We need the piece that ties the waist servo to the front frame of a toy robot's chest. Take the middle of the piece as datum, x across the robot.

- The servo's flat face lies 5.05 mm below, with pin holes at x = ±10, pointing up.
- The frame's flat face lies 5.05 mm in front, with pin holes at x = ±30, pointing back.
- Two other servos lie 5.05 mm above.

Our snap pins join them: 5.5 mm shanks that reach 9.8 mm into each piece, with 6.2 mm barbs at the tips and a 6.6 mm collar, 1.6 mm long, at the middle. Barb and collar each need a 6.8 x 0.9 mm recess, so there is one at both mouths. Assume the full waist torque, 0.72 N m about the vertical, goes through this piece. Children reuse it in other builds, so it should take pins every 10 mm on each side. Indoor use; 10,000 a year.

Pins at x = ±30 plus half a cell at each end give seven cells: 69.9 mm long and 9.9 mm square, which leaves 0.1 mm to each neighbour. Holes run through every cell both ways, and one enters each end. The end holes stop after 10 mm with no recess for a barb, so they take the kit's friction pins, not snap pins.

The torque puts 0.72 / 0.06 = 12 N on each front pin, so the beam bends with 12 x 20 = 240 N mm at the servo's pins. There the crossing holes leave four corner posts, and the stress is about 5 MPa. ABS carries that easily and moulds to a close pitch.

It is injection moulded with slides on all four sides, so the outer faces need no draft. The upright holes taper from both faces to 5.57 mm at the middle. Pockets 2.2 mm deep between them thin the plastic, but 4.4 mm is left between neighbouring holes, beside corner posts of about 2.2 mm, so faint sinks may show on the front and back.

The two pockets nearest each end are only 1.2 mm deep, since the end hole reaches under them. Its radius is 2.8 mm, and at 2.2 mm deep their floors would lie 2.75 mm from its axis: it would cut 0.05 mm into them, and the mould's cores would clash. At 1.2 mm a wall of 0.95 mm is left.

CAD program (CadQuery, mm):

```python
"""Beam 7."""

import math
import cadquery as cq

P = 10  # pitch
HALF = 4.95  # half a beam's thickness: neighbours stay 0.1 apart
HOLE, WAIST = 5.6, 5.57  # a hole with draft from both faces is narrowest at its waist
RECESS, RECESS_DEEP = 6.8, 0.9  # at each mouth, for a pin's collar or barb
CORNER = 1.5
DRAFT = 0.6
SLOPE = math.tan(math.radians(DRAFT))
POCKET_DEEP = 2.2
END_POCKET_DEEP = 1.2  # over the end holes: leaves a wall of 0.95
LAND = HALF - RECESS_DEEP


def row(count, pitch=P):
    return [pitch * (k - (count - 1) / 2) for k in range(count)]


def bore(start):
    """Half the profile of a straight hole, as (along, radius) points from its start to its mouth."""
    return [
        (start, HOLE / 2),
        (LAND, HOLE / 2),
        (LAND, RECESS / 2),
        (HALF, RECESS / 2 + 0.03),
        (HALF, 0),
    ]


def waisted():
    """A hole through one cell along z, with draft from both faces."""
    half = [
        (WAIST / 2 + SLOPE * LAND, LAND),
        (RECESS / 2, LAND),
        (RECESS / 2 + 0.03, HALF),
        (0, HALF),
    ]
    points = [(r, -z) for r, z in half[::-1]] + [(WAIST / 2, 0)] + half
    return cq.Workplane("YZ").polyline(points).close().revolve(360, (0, 0, 0), (0, 1, 0))


def pockets(deep=POCKET_DEEP):
    """The waisted pockets between two neighbouring holes, on both faces."""
    x, y, ring = 1.7, 3.7, 4.4
    corner = math.sqrt(ring**2 - (P / 2 - x) ** 2)
    return (
        cq.Workplane("XY", origin=(0, 0, -HALF))
        .moveTo(-x, -y)
        .lineTo(x, -y)
        .lineTo(x, -corner)
        .threePointArc((P / 2 - ring, 0), (x, corner))
        .lineTo(x, y)
        .lineTo(-x, y)
        .lineTo(-x, corner)
        .threePointArc((ring - P / 2, 0), (-x, -corner))
        .close()
        .extrude(deep, taper=DRAFT)
        .mirror("XY", union=True)
    )


across = 7
xs = row(across)

beam = (
    cq.Workplane("XY")
    .box(P * (across - 1) + 2 * HALF, 2 * HALF, 2 * HALF)
    .edges("|Z")
    .fillet(CORNER)
)

# The holes through the faces, and the pockets between them
upright = waisted()
for x in xs:
    beam = beam.cut(upright.translate((x, 0, 0)))

for x in row(across - 1):
    over_end = abs(x) == xs[-1] - P / 2  # the end holes reach under these
    beam = beam.cut(pockets(END_POCKET_DEEP if over_end else POCKET_DEEP).translate((x, 0, 0)))

# The holes through the sides, which cross the upright ones
half = bore(0)[1:]
crossing = (
    cq.Workplane("YZ")
    .polyline([(-y, r) for y, r in half[::-1]] + half)
    .close()
    .revolve(360, (0, 0, 0), (1, 0, 0))
)
for x in xs:
    beam = beam.cut(crossing.translate((x, 0, 0)))

# The holes in the ends, one pitch deep
end_hole = (
    cq.Workplane("XZ")
    .polyline([(HALF - P, 0)] + bore(HALF - P))
    .close()
    .revolve(360, (0, 0, 0), (1, 0, 0))
    .translate((xs[-1], 0, 0))
)
beam = beam.cut(end_hole).cut(end_hole.mirror("YZ"))

result = beam
```
